- Make 300 a year of the lowest sloping floor in a pipette bin. Pipettes lie on it lengthwise, 20 N in all, spread evenly.
- Datum: the front plane of the bin's two side walls, and the bench.
- The walls are foamed PVC, 101.6 mm apart. Each has a groove 3.175 mm deep and 6.55 mm wide, falling 7° toward the rear. That width is for 6.35 mm board; lots vary by 0.4 mm, and the grooves are cut to the shelf board's measured thickness plus 0.2 mm.
- Each groove is open at the rear. In front it ends square to its flanks, with 1 mm corner radii; its lower corner, if sharp, would be 1.9 mm back and 103.5 mm up.
- A vertical back panel, fitted later, has its face 250.8 mm behind the datum.
- The shelf slides in dry from behind. Solvent cement then runs in and needs about 0.1 mm at each flank and at the front.
- Wrappers and gloved hands pass over the front edge. Alcohol and bleach are used for wiping.

Solvent cement has to fuse this floor to foamed PVC walls, so it is the same board. The groove less two cement gaps leaves 6.35 mm, a stock thickness. Board 0.4 mm thicker would not enter a 6.55 mm groove, so the shelves' lot must be measured before the walls are grooved for it. Over the 101.6 mm span, 20 N gives 254 N·mm and about 0.15 MPa, so no rib is needed.

A plain strip is enough, sawn to width and length. The groove floors are 107.95 mm apart; I make the strip 107.55 mm wide so that it slides without binding.

The underside is 250.7 mm long. The rear end is sawn at a 7° bevel, so it stands vertical and lies flat on the back panel. The bevel also shows an inverted shelf before any cement goes in.

The front edge is finished on the router with 0.5 mm chamfers above and below. Square corners would foul the grooves' 1 mm radii by about 0.3 mm. The chamfers clear them, leave almost no pocket for dirt, and take the sharpness off where wrappers pass.

The model, in CadQuery:

```python
"""First shelf. Shelf 1 is the lowest.

Drawn level, with the underside at z = 0 and y toward the rear. The origin is the middle of the lower front edge,
before chamfering. In the bin it sits 2 mm behind the datum and 103.6 mm above the bench, and the shelf tilts 7°.
"""

from math import cos, radians, tan
import cadquery as cq

INCH = 25.4
WIDTH = 4.5 * INCH
DEPTH = 10.125 * INCH
SHEET = INCH / 4
TOP_SLOPE = 30
SHELF_SLOPES = (7, 13, 19, 25)  # from the lowest shelf up, falling toward the back
SHELF_SETBACK = 2  # behind the sides' front edges, where the grooves stop
HOUSING = SHEET / 2  # depth of the rebates and grooves in the sides
SHELF_PLAY = 0.4  # across the grooves' floors, so that a shelf slides in from behind
LEAD_IN = 0.5  # chamfer on the front edges, where hands and wrappers pass


def fall(run, slope=TOP_SLOPE):
    return run * tan(radians(slope))


def along(run, slope):
    return run / cos(radians(slope))


STRIP = WIDTH - 2 * (SHEET - HOUSING)  # width of base, back and top
BACK_Y = DEPTH - SHEET
SHELVES = [(STRIP - SHELF_PLAY, along(BACK_Y - SHELF_SETBACK, slope), slope) for slope in SHELF_SLOPES]


def make_strip(width, length, bevel):
    """A cross panel's blank: square at y = 0 and bevelled at the far end."""
    return (
        cq.Workplane("YZ")
        .polyline([(0, 0), (length, 0), (length - fall(SHEET, bevel), SHEET), (0, SHEET)])
        .close()
        .extrude(width / 2, both=True)
    )


def make_panel(*sizes):
    """A strip whose square end is a front edge, chamfered above and below."""
    return make_strip(*sizes).faces("<Y").edges("|X").chamfer(LEAD_IN)


number = 1

result = make_panel(*SHELVES[number - 1])
```
